A hand-worked truck crane has two steel levers of 20 mm tube: a loose one that pumps its jack, and a hinged one that pushes the crane round. Both need a grip at the free end, and one design should serve both.

1. It fits a 20 mm tube with a square-cut, open end, and keeps water out of that end.
2. It stays on under pumping and under sideways pushes of up to 250 N.
3. It gives a full hand's hold, with gloves or without.
4. It stands sun, rain and road salt.
5. Two go on each crane, so 3,000 are needed a year.

Serving both levers with one part doubles the number from a single mould, which helps to pay for it. The material is EPDM rubber, for sun and weather.

The grip is a plain sleeve with a closed end. Its bore is 19 mm, 1 mm under the tube, so the rubber is stretched on over cement and grips all round. It covers 121 mm of tube, and its 4 mm floor seals the open end.

Need 3 sets the length of 125 mm. A large man's hand is about 95 mm across the knuckles, and wider still in a glove. A grip of 80 mm would leave at least 15 mm of that hand on bare tube; 125 mm leaves 30 mm over for the glove and for a hand that isn't placed with care. Both levers are over 500 mm long and have room for it.

The outside is 25 mm, which leaves a 3 mm wall in the mould, the same all along, so it cures evenly. The closed end has a 3 mm radius where the palm may press on it.

The part in OpenSCAD (millimetres):

```openscad
// Pump grip.

$fn = 96;

HANDLE_D = 20;
GRIP_L = 125;  // long enough for a large gloved hand
GRIP_WALL = 2.5;
GRIP_END = 4;
GRIP_TIGHT = 1;
bar = HANDLE_D;
d = HANDLE_D + 2 * GRIP_WALL;
length = GRIP_L;
fillet_r = 3;

// Solid grip with a rounded bottom edge, standing on z = 0
module body() {
    rotate_extrude()
        polygon(concat(
            [[0, length], [0, 0]],
            [for (i = [0 : 24])
                let (a = -90 + i * 90 / 24)
                [d / 2 - fillet_r + fillet_r * cos(a), fillet_r + fillet_r * sin(a)]],
            [[d / 2, length]]
        ));
}

module bore() {
    cylinder(h = length, r = (bar - GRIP_TIGHT) / 2);
}

difference() {
    translate([0, 0, -GRIP_END]) body();
    bore();
}
```
